An underwater vehicle is hauled out by its tether. This part holds the tether's eye bolt above the deck.

Datum: deck's top face, on the middle line; x aft, y to the side.

- Deck: 22 mm PP, open between y = ±71, with M5 clearance holes at x = ±33, y = ±86. Foam stands from y = ±97.
- Eye bolt: M8 × 16, upright at x = y = 0. The ring's centre is 18 mm above its seat, the wire at its top 32 mm.
- Float tops are 143 mm high at y = ±139. A tether pulled sideways must pass over them.
- Keep clear of a thruster guard, 84 mm in diameter and 65 mm high, centred at x = -49.
- Provide an M5 clearance hole near the top for a tether clip.
- Load: 550 N on the ring from above, either side, ahead or astern.
- Fresh water and sea, outdoors.
- 60 a year.

The part has to bridge a 142 mm slot and lift the ring above the floats, so I make it an A-frame. One strip of 4.76 mm 5052-H32 is laser-cut, bent with 7.5 mm inner radii and left bare; this alloy bends well and resists fresh water and sea. In salt water the stainless eye bolt and screws would corrode it where they touch, so they go in with a barrier paste, and the frame is rinsed after use. The feet's screw holes end 3.6 mm from a bend, which would pull them out of round, so they are drilled after bending.

The bolt's seat is 120 mm up, which puts a sideways pull at 152 mm. The legs slope at 64°, so their middle lines meet at about 153 mm. A sideways pull therefore loads them along their length and hardly bends them.

Pulled upward, the crown carries 275 N × 17.5 mm on a section of 134 mm³ beside the hole: 36 MPa, against a yield of 193. A sideways pull bends the crown more. It acts 34 mm above the plate's middle and puts 550 × 34 / 2 = 9350 N mm on each side of the hole: 70 MPa, which still holds.

The legs taper from 84 to 44 mm. The wide feet hold a pull from ahead: 550 × 138 / 66 = 1.15 kN, shared by two M5 screws. A three-cornered window lightens each leg, and the clip's hole sits above it.

The part in CadQuery (millimetres):

```python
"""Tether eye. An A-frame, bolted through the deck, by which the vehicle is hauled out. Its legs point at the top of the eye bolt's ring, so a pull from abeam doesn't bend them.
x runs aft and z up from the deck's top face; PORT and STARBOARD are here only names for +x and -x."""

from math import cos, radians, sin, tan
import cadquery as cq

EYE_T = 4.76  # stock sheet for the tether's A-frame
BEND_R = 7.5
EYE_W = 84
EYE_TOP_W = 44
EYE_TOP = 16
EYE_FOOT = (72, 95)
EYE_SLOPE = 64
EYE_SCREWS, CLIP_UP = [(x, 86) for x in (-33, 33)], 110  # the last: up a leg to the tether's clip
CLEAR = {2: 2.4, 2.5: 2.9, 3: 3.4, 4: 4.5, 5: 5.5, 6: 6.6, 8: 8.4}
STARBOARD = (-1, 0, 0)

SIDES = (1, -1)  # the feet at +y and -y
EYE_H = (EYE_FOOT[0] - EYE_TOP) * tan(radians(EYE_SLOPE))
EYE_LEG = cq.Plane(
    origin=(0, EYE_FOOT[0], 0),
    xDir=STARBOARD,
    normal=(0, sin(radians(EYE_SLOPE)), cos(radians(EYE_SLOPE))),
)  # y runs up the leg

# One half seen from the side, as (y, z): the underside's corners, then those of the upper side
foot, knee, neck = (EYE_FOOT[1], 0), (EYE_FOOT[0], 0), (EYE_TOP, EYE_H)
miter = EYE_T * tan(radians(EYE_SLOPE / 2))
instep = (knee[0] + miter, EYE_T)
shoulder = (neck[0] + miter, EYE_H + EYE_T)
length, stub = (EYE_FOOT[0] - EYE_TOP) / cos(radians(EYE_SLOPE)), 8

eye = (
    cq.Workplane("YZ")
    .polyline([foot, knee, neck, (0, EYE_H), (0, EYE_H + EYE_T), shoulder, instep, (foot[0], EYE_T)])
    .close()
    .extrude(EYE_W / 2, both=True)
)
for corner, radius in (
    (knee, BEND_R + EYE_T),
    (instep, BEND_R),
    (neck, BEND_R),
    (shoulder, BEND_R + EYE_T),
):
    eye = eye.edges(cq.selectors.NearestToPointSelector((0, *corner))).fillet(radius)

# The leg tapers between its bends
taper = (
    cq.Workplane(EYE_LEG)
    .polyline([
        (-EYE_W / 2, -50),
        (EYE_W / 2, -50),
        (EYE_W / 2, stub),
        (EYE_TOP_W / 2, length - stub),
        (EYE_TOP_W / 2, length + 50),
        (-EYE_TOP_W / 2, length + 50),
        (-EYE_TOP_W / 2, length - stub),
        (-EYE_W / 2, stub),
    ])
    .close()
    .extrude(100, both=True)
)
eye = eye.intersect(taper)

window = (
    cq.Sketch()
    .polygon([(-24, 20), (24, 20), (0, 116), (-24, 20)])
    .vertices("<Y")
    .fillet(6)
    .reset()
    .vertices(">Y")
    .fillet(5)
    .reset()
)
eye = eye.cut(cq.Workplane(EYE_LEG).placeSketch(window).extrude(EYE_T))
eye = eye.edges("|Z").edges(">Y").fillet(4)
eye = eye.cut(cq.Workplane(EYE_LEG).moveTo(0, CLIP_UP).circle(CLEAR[5] / 2).extrude(EYE_T))
eye = eye.mirror("XZ", union=True)

foot_holes = (
    cq.Workplane("XY")
    .pushPoints([(x, s * y) for s in SIDES for x, y in EYE_SCREWS])
    .circle(CLEAR[5] / 2)
    .extrude(EYE_T)
)
bolt_hole = cq.Workplane("XY", origin=(0, 0, EYE_H - 1)).circle(CLEAR[8] / 2).extrude(EYE_T + 1)

result = eye.cut(foot_holes).cut(bolt_hole)
```
